When a pool cleaner is lifted by its hose, the turning hose joint must not pull out of the neck. This ring holds it in. Datum: the neck's end face, heights toward the hose.

- Neck: 53.6 mm diameter at the groove, tapering to 53.1 mm near its end; below the groove 53.6 mm again, down to a shoulder at −19 mm that is 59 mm across.
- In the neck: a groove caught at −13 mm, with a round floor 52.2 mm across, and four flats 25.85 mm from the axis that lead down to it. Four like flats lie 45° further round as locking places.
- Hose joint: a turning shoulder 51 mm across with its top at 5.1 mm; above it, 44.4 mm across.
- Pull 40 N. The joint must turn freely inside.
- Removable by hand, no tools and no loose parts.
- Under water and in sun; 50,000 a year.

The neck already offers a bayonet, so the ring needs four lugs and an eighth of a turn. Each lug is a straight chord 25.9 mm from the axis. It passes the flats with 0.05 mm to spare and then reaches 0.9 mm under the neck's edge. The four together bear on about 33 mm², so 40 N means 1.2 N/mm².

At the top a flange closes in to 45 mm and overlaps the joint's shoulder by about 3 mm. It stays 0.35 mm above the shoulder, so it touches only when the cleaner is lifted.

The outside is 59 mm, flush with the head's shoulder, which leaves a wall of about 2.6 mm. PP, in a UV-stabilised grade because of the sun, is right for that: lugs this shallow can be stripped off the mould's core, so the ring is injection moulded without slides, and it gives enough to click home.

The part in build123d (millimetres):

```python
"""Retaining collar. A bayonet ring that comes off by hand with an eighth of a turn; its flange keeps the cone, the turning hose joint, in when the cleaner is lifted by its hose.
z = 0 lies 58 mm below the neck's end face; heights run toward the hose."""

from build123d import *

COLLAR_R = 29.5
COLLAR = (39, 67)  # lower edge, top
NECK_R = 26.8
BAYONET = (4, 22.5, 45)  # lugs, angle of the first way in, turn to lock
BAYONET_LUG = (0.9, 45)  # depth, and height of its catch
NECK_TOP = 58
JOURNAL_R = 22.2
SHOULDER = (25.5, 3)  # radius, thickness: passes between the collar's lugs
WASHER = (22.9, SHOULDER[0], 2)  # radii, thickness


def outline(points, plane):
    """A closed polygon; a third number rounds that corner."""
    with BuildSketch(plane) as sketch:
        with BuildLine():
            Polyline(*(point[:2] for point in points), close=True)
        make_face()
        for x, y, radius in (point for point in points if len(point) == 3):
            fillet(sketch.vertices().sort_by_distance((x, y, 0))[0], radius)
    return sketch.sketch


def turned(points):
    """A solid of revolution about z, from (radius, height)."""
    with BuildPart() as part:
        revolve(outline(points, Plane.XZ), Axis.Z)
    return part.part


def chords(profile, start):
    """A (radius, height) outline run straight across the neck at each of the bayonet's places."""
    with BuildPart() as part:
        with PolarLocations(0, BAYONET[0], start):
            add(extrude(outline(profile, Plane.XZ), 10, both=True, mode=Mode.PRIVATE))
    return part.part


WASHER_Z = NECK_TOP + 0.05
CONE_Z = WASHER_Z + WASHER[2] + 0.05
SHOULDER_TOP = CONE_Z + SHOULDER[1]
FLANGE_UNDER = SHOULDER_TOP + 0.35

(low, top), (_, way_in, turn), (depth, catch) = COLLAR, BAYONET, BAYONET_LUG
bore, tip = NECK_R + 0.1, NECK_R - depth
with BuildPart() as collar:
    add(turned([(bore + 0.5, low), (COLLAR_R, low), (COLLAR_R - 0.3, top, 2), (JOURNAL_R + 0.35, top), (JOURNAL_R + 0.3, FLANGE_UNDER), (bore - 0.3, FLANGE_UNDER, 0.7), (bore + 0.1, low + 1)]))
    with BuildPart():
        add(chords([(tip, catch - 1.7), (bore + 1, catch - 4.7), (bore + 1, catch + 0.5), (tip, catch - 0.5)], way_in + turn))
        Cylinder(bore + 1, 2 * top, mode=Mode.INTERSECT)

result = collar.part
```
